This part ties the base frame of a driverless vehicle together from above. Zero is the vehicle's centre.

- Beams below, 80 wide: along y ±335, x ±250 and x ±700. Those at ±250 run on to y ±610.
- Posts, 20 mm spigots: x 0 and ±700, y ±335.
- Spring caps, 16 mm spigots, each pushing up 1.0 kN: x −175, y ±445 and ±505.
- At each point and at its opposite through the centre: scanner, 96 across, (835, 535), its shelf held by M5 screws on 40 x 150, turned 45°; drain pipe, 16 mm, (530, 410); 20 mm grommet, (400, −410); cable opening, 40 x 300, (784, 0); M6 clips, (386, −500), (838, 190), (789, 340).
- More M6 clips: (±856, −290).

Skirts enclose it at x ±923 and y ±623, corners cut by 95. Indoors, some oil. 40 a year.

Everything here is a hole or an edge in one plane, so I laser-cut it from S355 plate and weld it to the beams.

The springs set the thickness. A pair pushes up 2.0 kN, 35 mm from the edge of the nearest beam. Over about 140 mm of plate width that is 70 N m on 583 mm³, or 120 MPa at 5 mm. Five millimetres also takes the M5 and M6 threads directly, so the shelves and clips need no nuts.

Between the beams the plate does little. Three windows, one of 400 x 570 and two of 350 x 570, take out about 25 kg. They stop 10 mm short of each beam's side, which leaves a ledge for the fillet weld. Their corners have a 20 mm radius.

The outline stays 1 mm inside the skirts' straight sides. Spigot holes are 0.4 mm over size, so posts and caps drop in and locate themselves for welding.

The part in CadQuery (millimetres):

```python
"""Base plate."""

import cadquery as cq

LENGTH = 1850
WIDTH = 1250
END_X, SIDE_Y = LENGTH / 2, WIDTH / 2
SKIRT_CUT = 95
SIDE_EDGE_LEAD_X = 400
LIGHT_SIDES = {"front": -1, "rear": 1}  # the sign of y for each end's "skirt" clip, before SIGN turns the rear end round; both clips land at y -290
PLATE_T = 5
BEAM_W = 80
LONG_Y = 335
CROSS_X = 250
CASTER_X = 700
RISER_X, RISER_W, RISER_Y, RISER_R, RISER_SHIFT = 786, 40, 150, 10, 2
SCANNER_AT = (835, 535)
SCANNER_D = 96
SHELF_SCREWS = (40, 150)
DECK_POST_XS = (-CASTER_X, 0, CASTER_X)
SPRING_X = -175
SPRING_YS = (445, 505)
SLEEVE_D = 16
DRAIN_AT = (530, 410)
DRAIN_D = 16
TUBE_PLAY = 0.4
FRAME_CLIPS = {name: {"side edge": (4, (386, -500), 1), "skirt": (9, (856, s * 290), -1), "camera": (9, (838, 190), -1), "scanner": (6, (789, 340), -1)} for name, s in LIGHT_SIDES.items()}
LEAD_GROMMET_AT, LEAD_GROMMET_HOLE = (SIDE_EDGE_LEAD_X, -410), 20
SIGN = {"front": 1, "rear": -1}


def grid(dx, dy, about=(0, 0)):
    return [(about[0] + i * dx / 2, about[1] + j * dy / 2) for i in (-1, 1) for j in (-1, 1)]


def at_both_ends(point):
    return [point, (-point[0], -point[1])]


def octagon(x, y, cut):
    return [(x - cut, -y), (x, cut - y), (x, y - cut), (x - cut, y), (cut - x, y), (-x, y - cut), (-x, cut - y), (cut - x, -y)]


def window(size, at, r=3):
    return cq.Workplane("XY").center(*at).rect(*size).extrude(PLATE_T).edges("|Z").fillet(r)


SCANNER_CENTRES = at_both_ends(SCANNER_AT)
SCANNER_TURN = 45


def shelf_screws(centre):
    shelf = cq.Location((*centre, 0), (0, 0, 1), SCANNER_TURN)
    return [(shelf * cq.Location((x, y, 0))).toTuple()[0][:2] for x, y in grid(*SHELF_SCREWS)]


def make_base_plate():
    inside, edge = LONG_Y - BEAM_W / 2 - 10, BEAM_W / 2 + 10
    plate = cq.Workplane("XY").polyline(octagon(END_X - 3, SIDE_Y - 3, SKIRT_CUT + 3)).close().extrude(PLATE_T)
    plate = plate.cut(window((2 * (CROSS_X - edge), 2 * inside), (0, 0), r=20))
    for s in (-1, 1):
        plate = plate.cut(window((CASTER_X - CROSS_X - 2 * edge, 2 * inside), (s * (CASTER_X + CROSS_X) / 2, 0), r=20))
        plate = plate.cut(window((RISER_W, 2 * RISER_Y), (s * (RISER_X - RISER_SHIFT), 0), r=RISER_R))
    return (
        plate.faces(">Z").workplane(origin=(0, 0, PLATE_T))
        .pushPoints(SCANNER_CENTRES).hole(SCANNER_D + 2)
        .pushPoints([point for centre in SCANNER_CENTRES for point in shelf_screws(centre)]).hole(5)
        .pushPoints([(SPRING_X, s * y) for s in (-1, 1) for y in SPRING_YS]).hole(SLEEVE_D + 0.4)
        .pushPoints([(x, s * LONG_Y) for s in (-1, 1) for x in DECK_POST_XS]).hole(20.4)
        .pushPoints(at_both_ends(DRAIN_AT)).hole(DRAIN_D + TUBE_PLAY)
        .pushPoints(at_both_ends(LEAD_GROMMET_AT)).hole(LEAD_GROMMET_HOLE)
        .pushPoints([(SIGN[name] * x, SIGN[name] * y) for name, clips in FRAME_CLIPS.items() for _, (x, y), _ in clips.values()]).hole(6)
    )


result = make_base_plate()
```
